- This is the dark band across a patrol robot's nose. It carries a rubber touch edge and hides the metal beam behind it.
- Datum: the nose's flat front face, the robot's middle line and the floor.
- Nose panel above: lower edge at 347 mm, flat for 184 mm each side, then corners of 120 mm radius.
- Chin cover below: top edge at 285.7 mm.
- Beam: 315 to 327 mm high, front face 0.8 mm ahead of the datum, corner radius 116.8 mm. It takes the knocks. A notch in the middle of its front, 10 mm wide and 22 mm deep, passes the touch edge's lead.
- Touch edge: self-adhesive, 20 mm high, 26 mm deep, 500 mm long, centred at 321 mm. Its lead leaves at the middle and needs an 8 mm hole.
- Front tyres begin 68 mm behind the datum.
- Sun, rain, -20 to +40 C; contact at up to 0.3 m/s.
- 100 a year.

A long, thin, curved shell at 100 a year suits vacuum forming. I use 3 mm ASA, which stands sunlight, and paint it.

The outer face stands 4 mm ahead of the nose, which leaves 0.2 mm for adhesive in front of the beam. A knock then passes straight through the wall into metal. Corners of 120 mm radius follow the nose.

The shell runs from 286 to 346 mm, leaving 1 mm under the nose. Its upright face gives the touch edge a smooth seat, and below it the wall turns back at 45 degrees toward the chin.

The ends are trimmed square 63 mm behind the datum, 5 mm ahead of the tyres. There the wall has turned only 64 degrees, so the upright face still opens by 26 degrees and the shell draws straight off its tool. One 8 mm hole passes the touch edge's lead.

The model, in build123d:

```python
"""Front bumper. Its ends are trimmed square. x = 0 lies 116 mm behind the nose's flat front face, y = 0 on the robot's middle line and z = 0 on the floor."""

from build123d import *

WALL = 3
SEAM_GAP = 2
SIDE_Y = 304
NOSE_X, NOSE_R, NOSE_LOW = 648, 120, 347  # the nose's front face, measured like BUMPER_END from midway between the axles; its corner radius; its lower edge
BUMPER_LOW = 286
BUMPER_PROUD = 4
BUMPER_END = 585
EDGE_Z = 321
CUT, KEEP = Mode.SUBTRACT, Mode.INTERSECT
ASTERN = (-1, 0, 0)
LEFT = (0, 1, 0)


def block(x0, x1, y0, y1, z0, z1):
    return Solid.make_box(abs(x1 - x0), abs(y1 - y0), abs(z1 - z0), Plane(origin=(min(x0, x1), min(y0, y1), min(z0, z1))))


def rods(points, way, diameter, length):
    """Cylinders that start at the points: added they are bosses, cut they are holes."""
    return [Solid.make_cylinder(diameter / 2, length, Plane(origin=at, z_dir=way)) for at in points]


NOSE_FLAT = SIDE_Y - NOSE_R


def end_body(profile, half, wall):
    """A profile (radius, z) along a straight end and round its two corners; x = 0 runs through the corners' middles."""
    (_, top), (_, low) = profile[0], profile[-1]
    with BuildSketch(Plane.XZ) as section:
        Polygon(*profile, (-10, low - 14), (-10, top + 14), align=None)
        fillet([v for v in section.vertices() if v.X > 0], 8)
        offset(amount=-wall)
        Rectangle(600, 2000, align=(Align.MIN, Align.CENTER), mode=KEEP)
    with BuildPart() as corner:
        revolve(section.sketch, axis=Axis.Z, revolution_arc=90)
    with BuildPart() as body:
        extrude(section.sketch, amount=half, dir=LEFT)
        add(corner.part.moved(Pos(0, half, 0)))
        mirror(about=Plane.XZ)
    return body.part


def front_bumper_body(wall=0):
    return end_body([(NOSE_R, NOSE_LOW + 14), (NOSE_R, BUMPER_LOW + 13), (NOSE_R - 23, BUMPER_LOW - 10)], NOSE_FLAT, wall)


FRONT_BUMPER_AT = Pos(NOSE_X + BUMPER_PROUD - NOSE_R, 0, 0)

with BuildPart() as bumper:
    add(front_bumper_body())
    add(front_bumper_body(WALL), mode=CUT)
    add(block(BUMPER_END - FRONT_BUMPER_AT.position.X, 300, -400, 400, BUMPER_LOW, NOSE_LOW - SEAM_GAP / 2), mode=KEEP)
    add(rods([(NOSE_R, 0, EDGE_Z)], ASTERN, 8, WALL), mode=CUT)

result = bumper.part
```
